Air in our robot vacuum leaves the dirt bin through a port in its rear wall and must reach a fan lying behind it. Design the hood that joins the two.

Datum: body axis, floor z = 0, tail toward +y; millimetres.
- The bin's port is 70 wide and 13 high, centred at z 61.5, y 63.6. The wall leans 2°, its foot nearer the nose. The bin lifts straight up.
- A foam gasket on the bin, 3 thick, should be squeezed to 2.1.
- The fan's ABS cover is flat at z 55 and forms the duct's floor. Its inlet is centred at y 104, 29 across, narrowing to 27. The cover will be moulded with a step to suit your foot.
- Where you pass through the bay wall, between y 66.5 and 73, stay within x ±40 and below z 72. Your rear end must stop before y 122.

Suction is about 1 kPa. With the bin out, no opening toward the fan may exceed 8. We need 50,000 yearly.

The fan cover already gives a floor, so the duct is a hood open below and at the front. It is moulded in ABS with 2 mm walls and welded to the cover along its foot, which makes an airtight joint without a seal.

Inside it is 70 wide and 13 high at the mouth, like the port. It then narrows to a round end of radius 15.6 about the fan's inlet, so no dead corner lies behind it. The roof's top is at z 70, 2 under the limit.

The mouth is cut parallel to the leaning bin wall, 2.1 from it. The gasket is squeezed evenly. As the bin rises the lean eases it, but only by 0.035 per millimetre: to lose the whole squeeze of 0.9 would take 26, and the gasket has passed the roof after about 18. So it rubs all the way, ever more lightly, and about 0.3 of squeeze is left at the roof's front edge. That edge is drawn sharp and must be rounded by 0.5 before the duct is made, or it catches the foam as the bin goes back in.

Nine upright bars, 1.5 thick and 7 apart, stand in the mouth as a finger guard. The widest openings, at the two ends, are 6.5. About 750 mm² stays free, more than the 580 mm² of the fan's inlet, so the bars don't choke it.

The model, in build123d:

```python
"""Fan duct."""

import math
from build123d import *

WALL = 2  # usual moulded wall
DRAFT = 0.6


def polar(radius, angle, about=(0, 0)):
    return about[0] + radius * math.cos(math.radians(angle)), about[1] + radius * math.sin(math.radians(angle))


def heading(a, b):
    return math.degrees(math.atan2(b[1] - a[1], b[0] - a[0]))


BIN = (-79, 79, -18, 64)
BIN_Z = (17.5, 72)
BIN_DRAFT = 2
PORT = (70, 13)
OUTLET_Z = 61.5
GASKET_GAP = 2.1
GRILLE = (9, 7, 1.5, 5)  # bars in the fan's mouth: number, pitch, thickness, length
FAN_AT = (0, 104)
FAN_Z = (38, 40, 53, 55)  # case: underside, floor, rim, cover


def rect(x0, x1, y0, y1, r=0, grow=0):
    with BuildSketch() as sketch:
        with Locations(((x0 + x1) / 2, (y0 + y1) / 2)):
            size = abs(x1 - x0) + 2 * grow, abs(y1 - y0) + 2 * grow
            RectangleRounded(*size, r) if r else Rectangle(*size)
    return sketch.face()


def centred(at, width, height, r=0):
    return rect(at[0] - width / 2, at[0] + width / 2, at[1] - height / 2, at[1] + height / 2, r)


def outline(*points):
    """A face through the points; a point given as [x, y] lies on an arc between its neighbours."""
    with BuildSketch() as sketch:
        with BuildLine():
            for k, point in enumerate(points):
                before, after = points[k - 1], points[(k + 1) % len(points)]
                if isinstance(point, list):
                    ThreePointArc(before, tuple(point), after)
                elif not isinstance(after, list):
                    Line(point, after)
        make_face()
    return sketch.face()


def hull(*circles, grow=0):
    """A band drawn taut round circles (centre, radius), which are listed anticlockwise."""
    circles = [(at, r + grow) for at, r in circles]
    normals = [heading(a, b) - math.degrees(math.acos((ra - rb) / math.dist(a, b))) for (a, ra), (b, rb) in zip(circles, circles[1:] + circles[:1])]
    points = []
    for k, (at, r) in enumerate(circles):
        sweep = (normals[k] - normals[k - 1]) % 360
        points += [polar(r, normals[k - 1], at), list(polar(r, normals[k - 1] + sweep / 2, at)), polar(r, normals[k], at)]
    return outline(*points)


def drafted(sketch, z0, z1, draft=DRAFT):
    """The sketch, lying at z0, drawn to z1; it narrows on the way."""
    solid = extrude(sketch, abs(z1 - z0), dir=(0, 0, 1), clean=False, mode=Mode.PRIVATE).solid()
    if draft:
        solid = solid.draft([face for face in solid.faces() if abs(face.normal_at().Z) < 0.5], Plane.XY, draft)
    return Pos(0, 0, z0) * (solid if z1 > z0 else solid.mirror(Plane.XY))


def cut(*solids):
    add(list(solids), mode=Mode.SUBTRACT)


def pad(sketch, z0, z1, draft=DRAFT):
    add(drafted(sketch, z0, z1, draft))


def bin_wall(z):
    """How far the bin's wall at height z stands inside its rim."""
    return (BIN_Z[1] - z) * math.tan(math.radians(BIN_DRAFT))


def port_face(z, way):
    """The plane of the bin's front (way = -1) or rear wall, with z pointing out of the bin; the duct ends GASKET_GAP beyond it."""
    y = (BIN[2] if way < 0 else BIN[3]) - way * bin_wall(z)
    tilt = math.radians(BIN_DRAFT)
    return Plane((0, y, z), x_dir=(1, 0, 0), z_dir=(0, way * math.cos(tilt), -math.sin(tilt)))


def beyond_port(z, way):
    return port_face(z, way) * drafted(centred((0, 0), PORT[0] + 8, PORT[1] + 6), GASKET_GAP, -8, 0)


def duct_outline(grow=0, front=BIN[3] + 3):
    half = PORT[0] / 2 - 1
    return hull(((-half, front), 1), ((half, front), 1), ((half, BIN[3] + 7), 1.01), (FAN_AT, 15.5), ((-half, BIN[3] + 7), 1.01), grow=grow)


def duct_room():
    return drafted(duct_outline(0.1, BIN[3] - 5), FAN_Z[3], FAN_Z[3] + PORT[1])


def grille_bars():
    count, pitch, thick, length = GRILLE
    return [drafted(rect(-thick / 2, thick / 2, BIN[3], BIN[3] + GASKET_GAP + length).moved(Pos(pitch * (k - count // 2), 0)), FAN_Z[3] + PORT[1] + 0.1, FAN_Z[3] + 0.2) for k in range(count)]


with BuildPart() as duct:
    pad(duct_outline(WALL + 0.1), FAN_Z[3], FAN_Z[3] + PORT[1] + WALL)
    cut(duct_room())
    add(grille_bars())  # they keep fingers from the impeller when the bin is out
    cut(beyond_port(OUTLET_Z, 1))

result = duct.part
```
